The sensors that watch a milling spindle's tool clamp sit on one flat side of its housing and need a cover against dust and chips. Heights are from the spindle's tilt axis. The flat is at least 112 mm wide and runs from 100 mm below to 115 mm above. It has four M5 threads, 11 mm deep, at ±44 mm across and ±62 mm up, and a 25 mm hole for leads 50 mm up. Beside the flat, on one side only, stand the heads of two M6 screws, 60 mm above and below the axis: they begin 55 mm from the flat's middle and lie 2 to 12 mm in front of it. The sensors and their plugs need a space 55 mm deep. The spindle tilts inside an arm that passes 265 mm from the axis, with the flat 69 mm from it. The cover comes off whenever the spindle is changed. Thirty are made a year.

A deep box with inside posts would need a mould, which 30 a year cannot pay for. Printed in PA12 powder it needs none, and the posts come free. It is then painted.

The box is 108 mm wide and 186 mm high, so its whole rim lies on the flat and its side passes the two M6 heads with 1 mm to spare. At 64 mm deep with 3 mm walls it leaves 61 mm inside. Its far corner swings about 162 mm from the tilt axis, well clear of the arm.

Long screws through the full depth would squeeze the box. Instead, four 17 mm posts have 11 mm wells from the front, which end 8 mm above the rim. Short M5 × 16 screws clamp only that 8 mm and reach 8 mm into the housing. The posts merge with the side walls and stiffen them. The outer edges are rounded, 8 mm at the corners and 4 mm round the front.

The part in build123d (millimetres):

```python
"""Sensor box. Covers the spindle's tool sensors; its rim lies on y = 0."""

from build123d import *

CLEARANCE = {3: 3.4, 4: 4.5, 5: 5.5, 6: 6.6, 8: 9, 10: 11, 12: 13.5, 16: 17.5}
COUNTERBORE = {3: 6.5, 4: 8.5, 5: 9.5, 6: 11, 8: 15, 10: 18, 12: 20.5, 16: 26}
HOOD_WALL = 3
HOOD_SEAT = 8
SENSOR_BOX = (108, 64, 186)
BOX_SCREWS = [(x, z) for x in (-44, 44) for z in (-62, 62)]
FRONT = (0, -1, 0)
CUT = Mode.SUBTRACT
STAND, HANG = (Align.CENTER, Align.CENTER, Align.MIN), (Align.CENTER, Align.CENTER, Align.MAX)


def at_y(y, points):
    return [(x, y, z) for x, z in points]


def facing(way, points):
    """A place at each point, its z along the way."""
    return [Location(Plane(point, z_dir=way)) for point in points]


def boss(way, points, d, height):
    with Locations(*facing(way, points)):
        Cylinder(d / 2, height, align=STAND)


def drill(way, points, d, depth):
    """Holes into a face that looks along the way."""
    with Locations(*facing(way, points)):
        Cylinder(d / 2, depth, align=HANG, mode=CUT)


def clear(way, points, m, depth, sink=0):
    """Clearance holes for screws, counterbored if the head sinks."""
    drill(way, points, CLEARANCE[m], depth)
    if sink:
        drill(way, points, COUNTERBORE[m], sink)


def oblong(plane, w, h, radius, middle=(0, 0)):
    with BuildSketch(plane) as sketch, Locations(middle):
        RectangleRounded(w, h, radius) if radius else Rectangle(w, h)
    return sketch.sketch


w, deep, h = SENSOR_BOX
with BuildPart() as box:
    extrude(oblong(Plane.XZ, w, h, 8), deep)
    fillet(box.edges().group_by(Axis.Y)[0], 4)
    extrude(oblong(Plane.XZ, w - 2 * HOOD_WALL, h - 2 * HOOD_WALL, 8 - HOOD_WALL), deep - HOOD_WALL, mode=CUT)
    boss(FRONT, at_y(0, BOX_SCREWS), 11 + 2 * HOOD_WALL, deep - HOOD_WALL)
    drill(FRONT, at_y(-deep, BOX_SCREWS), 11, deep - HOOD_SEAT)
    clear(FRONT, at_y(-HOOD_SEAT, BOX_SCREWS), 5, HOOD_SEAT)

result = box.part
```
